This piece keeps a 7 mm motor can from leaving its plastic pod on a toy quadcopter; 800,000 are needed a year, fitted by hand without tools. Measured in mm from the rotor axis at ground level, the pod's rim is at z 18 and the can's face at z 17.8, though a can may be up to 0.4 too long. On two opposite sides the pod has recesses 3.8 wide, floor radius 4.25, from z 15.3 up, each with a barb 2.1 wide that stands out to radius 4.55 with its underside at z 16.3; two more recesses, 2.8 wide from z 16.45, lie at right angles. A propeller hub of 3.8 diameter turns from z 19.2 upward and may sit lower on a short motor, and thrust pulls the can up with 0.18 N.

The working load is tiny; the snap is what matters. PA6 stands being sprung open better than a stiffer plastic would.

The cap is a disc of 8.4 mm, 0.9 mm thick, with two clip legs 3.6 mm wide. An eye in each leg catches under the barb with 0.12 mm of play, and two slides in the mould form the eyes. Two tabs fill the other recesses.

The underside is relieved by 0.2 mm over the can. With the 0.2 mm below the rim, that accepts the longest can. The 4.4 mm hole is wider than the hub, so a propeller that sits low does not rub.

The weak spot is the length of the legs, only 2.65 mm. They must spring out by 0.27 mm, which a plain beam sum puts at 4 to 8 % strain, less whatever the disc gives. The snap needs testing before the mould is finished.

CAD program (OpenSCAD, mm):

```openscad
// Motor cap. Origin on the rotor axis at floor level.

$fn = 96;

POD_TOP = 18;
CLIP_R = 4.25;
CLIP_T = 0.65;
CLIP_W = 3.6;
CLIP_BOTTOM = 15.35;
BARB_W = 2.1;
BARB_H = 0.9;
BARB_BOTTOM = 16.3;
BARB_PLAY = 0.12;
TAB_W = 2.6;
TAB_BOTTOM = 16.6;
CAP_R = 4.2;
CAP_T = 0.9;
CAP_EDGE = 0.25;
CAP_HOLE = 4.4;
CAP_RELIEF = 0.2;  // with the room under the rim, it takes a can that is 0.4 too long
MOTOR_D = 7;
HUB_TOP = 26.5;

top = POD_TOP + CAP_T;
inner = CLIP_R + 0.03;
outer = CLIP_R + CLIP_T;
eps = 0.01;

module disc() {
    translate([0, 0, POD_TOP])
        cylinder(r = CAP_R, h = CAP_T - CAP_EDGE);
    // chamfered top edge
    translate([0, 0, POD_TOP])
        rotate_extrude()
            polygon([
                [0, 0],
                [CAP_R, 0],
                [CAP_R, CAP_T - CAP_EDGE],
                [CAP_R - CAP_EDGE, CAP_T],
                [0, CAP_T]
            ]);
}

module leg_profile(bottom) {
    r = outer - CAP_R + 0.1;
    polygon(concat(
        [[inner, bottom], [outer, bottom]],
        [for (i = [0 : 24]) [outer - r + r * cos(i * 90 / 24), top - r + r * sin(i * 90 / 24)]],
        [[CAP_R - 1, top], [CAP_R - 1, POD_TOP], [inner, POD_TOP]]
    ));
}

module legs(bottom, size) {
    intersection() {
        rotate_extrude()
            leg_profile(bottom);
        cube([size[0], size[1], 2 * HUB_TOP], center = true);
    }
}

difference() {
    union() {
        disc();
        // two clips along x, two tabs along y
        legs(CLIP_BOTTOM, [12, CLIP_W]);
        legs(TAB_BOTTOM, [TAB_W, 12]);
    }

    // the clips' eyes catch on the pod's barbs
    translate([-6, -(BARB_W + 0.2) / 2, BARB_BOTTOM - BARB_PLAY])
        cube([12, BARB_W + 0.2, BARB_H + 0.2]);

    // wider than the propeller's hub
    translate([0, 0, POD_TOP - eps])
        cylinder(d = CAP_HOLE, h = CAP_T + 2 * eps);

    translate([0, 0, POD_TOP - eps])
        cylinder(r = MOTOR_D / 2 + 0.1, h = CAP_RELIEF + eps);
}
```
